- Job: clamp a reducer's flexible cup to the end of a robot's shoulder shaft, and preload the shaft's two angular-contact bearings in the same act.
- Datum: outer face of the inner bearing's inner ring, z = 0, positive toward the cup.
- Bearing ring: bore 30, outside 35.4. Only this ring may be touched.
- Shaft: 30 across, ending at z = -0.5 nominally, with a pilot of 9.99 that runs on into the cup. Six M5 threads on a 19 circle.
- Cup: boss 27.2 across, its face at z = 2, with the same six screws through it.
- Housing bore round it: 48.
- Torque through the joint: 34 N m at peak, both ways, and about 55 N m if the motor's amplifier fails.
- The shaft's end and the ring's face vary from build to build, so the preload must be adjustable at assembly.
- Greased, closed room. Four a year.

Two faces have to act together: one on the bearing ring, one on the shaft. So this is a stepped washer. A rim 34.2 across presses on the ring and stays 0.6 inside its edge; a 29 mm step, 0.5 high, goes down to the shaft. The step is left long and ground until the rim gives the right preload as the step seats. That absorbs the variation of shaft and bearings.

The torque passes by friction. 55 N m on a 9.5 mm radius at a coefficient of 0.15 asks 39 kN, or 6.4 kN from each M5. Screws of class 12.9, tightened to 8 N m, give about 8 kN each; the clamped faces are wiped free of grease first. The six holes are 5.2, leaving 1.9 mm to the 10 mm bore and 2.4 to the step's edge. The bore is held to H7 on the pilot.

It is turned and parted off from 303 stainless steel, then drilled and ground.

CAD program (CadQuery, mm):

```python
"""Pitch preload washer."""

import cadquery as cq

BORE, BOSS_PCD, BOSS_M = 10, 19, 5  # GEAR17
BEARING_D, BEARING_OD = 30, 47  # B7906
WASHER_T, WASHER_STEP = 2, 0.5  # preload washer


def shoulder_d(d, od):
    """A shaft's shoulder that touches the inner ring only."""
    return round(d + (od - d) / 4, 1)


stock = 0

rim, step, low = shoulder_d(BEARING_D, BEARING_OD), BEARING_D - 1, -WASHER_STEP - stock
washer = (
    cq.Workplane("XY")
    .circle(rim / 2)
    .extrude(WASHER_T)
    .union(cq.Workplane("XY", origin=(0, 0, low)).circle(step / 2).extrude(-low))
    .faces(">Z")
    .workplane(origin=(0, 0, 0))
    .hole(BORE)
    .faces(">Z")
    .workplane(origin=(0, 0, 0))
    .polarArray(BOSS_PCD / 2, 0, 360, 6)
    .hole(BOSS_M + 0.2)
)

result = washer
```
